- Keeps the end of a toothed belt from climbing out of the grooved block that it lies in.
- Datum: the middle of the block's top face; x along the belt.
- Block: 32 × 42 mm on top, with the belt's teeth sunk in its grooves.
- Belt: 25 mm wide; its back stands 1.7 mm above the block. It pulls with up to 1,200 N.
- Four M4 cap screws at x = ±10, y = ±17.5 mm hold this part.
- On sliding blocks, two more M4 cap screws at x = 0, y = ±17.5 stand still while the block and this part shift 3 mm either way. On fixed blocks these two are absent.
- The same part must fit both kinds of block.
- 3,200 a year.

The block's grooves take the belt's pull; this plate only has to hold the teeth down in them. Its underside has a channel 26 mm wide and 1.7 mm deep, as deep as the belt's back. The rims land on the block, so the screws can be tightened firmly without crushing the belt.

Outside it matches the block, 32 × 42 mm, and is 7 mm thick. It is milled from 6061-T6 bar and anodised.

Four 4.5 mm holes take the clamping screws. Two slots, 10.5 × 4.5 mm, pass the standing screws and allow the 3 mm shift each way. At the end of that shift the screws' centres are 7 mm apart, and their 7 mm heads just meet, so this hole pattern allows no longer take-up. On a fixed block the slots stay empty. One part for both is simpler to stock than two.

The model, in CadQuery:

```python
"""Belt clamp."""

import cadquery as cq

CLEARANCE = {3: 3.4, 4: 4.5, 5: 5.5, 6: 6.6, 8: 9, 12: 13.5, 16: 17.5}  # ISO 273, medium
BELT_W = 25
BELT_BACK = 1.7
ANCHOR_L = 32
ANCHOR_W = 42
CLAMP_T = 7
ANCHOR_HOLES = ((-10, 10), (-17.5, 17.5))
TAKE_UP = 6

belt_channel = cq.Workplane("XY").box(
    ANCHOR_L, BELT_W + 1, BELT_BACK, centered=(True, True, False)
)

clamp = (
    cq.Workplane("XY")
    .box(ANCHOR_L, ANCHOR_W, CLAMP_T, centered=(True, True, False))
    .cut(belt_channel)
    .pushPoints([(x, y) for x in ANCHOR_HOLES[0] for y in ANCHOR_HOLES[1]])
    .circle(CLEARANCE[4] / 2)
    .cutBlind(CLAMP_T)
    .pushPoints([(0, y) for y in ANCHOR_HOLES[1]])
    .slot2D(CLEARANCE[4] + TAKE_UP, CLEARANCE[4])
    .cutBlind(CLAMP_T)
)

result = clamp
```
